We need the rear one of two lids on a clear instrument shell, removable for service and see-through. The shell is 92 mm wide outside, and this lid covers it from 31 to 134 mm behind the front face, where it butts against the front lid. On that joint, 17 mm to one side of the centreline, stands a ring 22 mm in diameter with a 14 mm spigot that reaches 1.5 mm down. The ring is glued to the front lid only.

At the rear a cross strip offers two M2 threads, 130 mm behind the front face and 36 mm to either side of the centreline. The screws have heads 3.8 mm wide and 1 mm high, which should lie flush. Only handling loads occur. The yearly need is 10.

With one ring fixed to the neighbouring lid, the front edge needs no screws. The lid slides forward under the ring's overhang, 4 mm wide, and two screws hold the rear. Laid straight on the lids, the ring would leave this one no play, and cast sheet varies in thickness by tenths of a millimetre. Both lids are therefore cut side by side from one sheet, and the ring is glued with this lid in place and a 0.1 mm shim between its overhang and the lid. The shim comes out when the glue has set, and leaves 0.1 mm of play; over the front lid the glue fills that height. A later spare must be less than 0.1 mm thicker than this lid, or the ring is glued anew.

It is a plate of 103 x 92 mm, laser-cut from 3 mm cast acrylic, which stays clear and needs no tool for ten pieces a year. A half-round notch of 14.25 mm diameter in the front edge, 17 mm off centre, clears the spigot by 0.25 mm on the diameter. It also locates the lid sideways.

The screw holes are 2.4 mm, with flat seats 4.2 mm wide and 1 mm deep drilled on the mill. The heads lie flush, with 2 mm of acrylic under them. Flat seats press straight down; countersunk heads would wedge the acrylic apart and could crack it.

CAD program (CadQuery, mm):

```python
"""Shell lid. Origin under the middle of its front edge, 31 mm behind the shell's front face; +X points to the rear, +Z up."""

import cadquery as cq

T = 3  # cast acrylic sheet; both lids are cut side by side from one
PRINT_PLAY = 0.25
TAPPING_CLEAR = 2.4
HEAD_SEAT, HEAD_DEPTH = 4.2, 1  # the lid screws' heads lie flush in flat seats
SHELL_L = 134
SHELL_W = 92
SHELL_OUT = SHELL_W / 2
STEP_W = 8
STEP_SCREW_Y = 36
RING_X = 31
RING_SPIGOT = 14  # the ring is glued over a 0.1 mm shim on this lid, which then slides under it
STEP_SCREWS = [(SHELL_L - STEP_W / 2, side * STEP_SCREW_Y) for side in (-1, 1)]
PROBE_Y = 17

start = RING_X
end = SHELL_L
screws = STEP_SCREWS

lid = (
    cq.Workplane("XY", origin=(-start, 0, 0))
    .moveTo(start, -SHELL_OUT)
    .rect(end - start, SHELL_W, centered=False)
    .extrude(T)
    .faces(">Z")
    .workplane(origin=(-start, 0, T))
    .pushPoints([(RING_X, PROBE_Y)])
    .hole(RING_SPIGOT + PRINT_PLAY)
    .pushPoints(screws)
    .cboreHole(TAPPING_CLEAR, HEAD_SEAT, HEAD_DEPTH)
)

result = lid
```
